Two channel-shaped handles cross and turn on this pin. Along its axis it meets four cheeks, each 2 mm thick: the outer handle's pair measures 18.8 mm over the outside, and the inner handle's pair, 14.3 mm outside, sits between them. Three of the holes are 6.0 mm; the last outer cheek has a 4.5 mm hole.

Between the inner cheeks two jaws close in on the pin from opposite sides, and their faces stop 3.3 mm from its axis. The handles turn 36° against each other at every squeeze and must stay free for the life of the tool, which is never taken apart here. At a full squeeze the pin passes 3,050 N from one handle to the other. The tool is used indoors by oily hands. We build 10,000 a year.

A permanent joint that must not clamp calls for a shouldered rivet. The shank is 5.9 mm: 0.1 mm free in the 6.0 mm holes, and 0.35 mm clear of each jaw face when closed.

Each side carries 1,525 N across the 2.25 mm between the centres of neighbouring cheeks. Bending is then 1,525 × 2.25/20.2, about 170 MPa, which soft C10C can take. That steel also cold-heads well and lets the tail be spun over. Nickel plating protects it.

The shank is 16.8 mm long under the head, so its shoulder lands on the inside of the last cheek. Spinning the 4.5 mm tail grips only that 2 mm cheek, and the others stay free. The domed head is 10 mm across and 1.8 mm high. The tail is spun to 7 mm across and 1.2 mm high.

CAD program (FreeCAD, mm):

```python
"""Centre rivet."""

import FreeCAD as App
import Part
from FreeCAD import Vector
import math

centre_d = 6
centre_tail_d = 4.5
pin_play, side_play = 0.1, 0.25
jaw_t = 9.8  # ground from 10 mm plate
sheet_t = 2
inside_w = jaw_t + 2 * side_play
handle_w = inside_w + 2 * sheet_t
joggle = sheet_t + side_play
crossing_w = handle_w + 2 * joggle
centre_head = (10, 1.8)
centre_spun = (7, 1.2)
head_rim, head_edge = 0.6, 0.3


def domed(head, shank):
    """A low domed head on z = 0; shank: corners (r, z) from under the head down to the axis."""
    r, high = head[0] / 2, head[1]
    rise = high - head_rim
    dome_r = (r * r + rise * rise) / (2 * rise)
    mid_z = high - dome_r + math.sqrt(dome_r**2 - (r / 2) ** 2)
    corners = [(r, head_rim), (r, head_edge), (r - head_edge, 0), *shank, (0, high)]
    points = [Vector(x, 0, z) for x, z in corners]
    outline = Part.makePolygon(points)
    dome = Part.Arc(points[-1], Vector(r / 2, 0, mid_z), points[0]).toShape()
    profile = Part.Face(Part.Wire(outline.Edges + [dome]))
    return profile.revolve(Vector(0, 0, 0), Vector(0, 0, 1), 360)


def rivet_shank(d, tail_d, grip):
    """Down to the underside of the far cheek, which the shoulder bears on from inside."""
    r = (d - pin_play) / 2
    return [(r, 0), (r, sheet_t - grip), (tail_d / 2, sheet_t - grip), (tail_d / 2, -grip)]


head = centre_head
d = centre_d
tail_d = centre_tail_d
grip = crossing_w
spun = centre_spun

r, high = spun[0] / 2, spun[1]
tail = [(r, -grip), (r, -grip - high / 2), (r - high, -grip - high), (0, -grip - high)]

result = domed(head, rivet_shank(d, tail_d, grip) + tail)
Part.show(result)
```
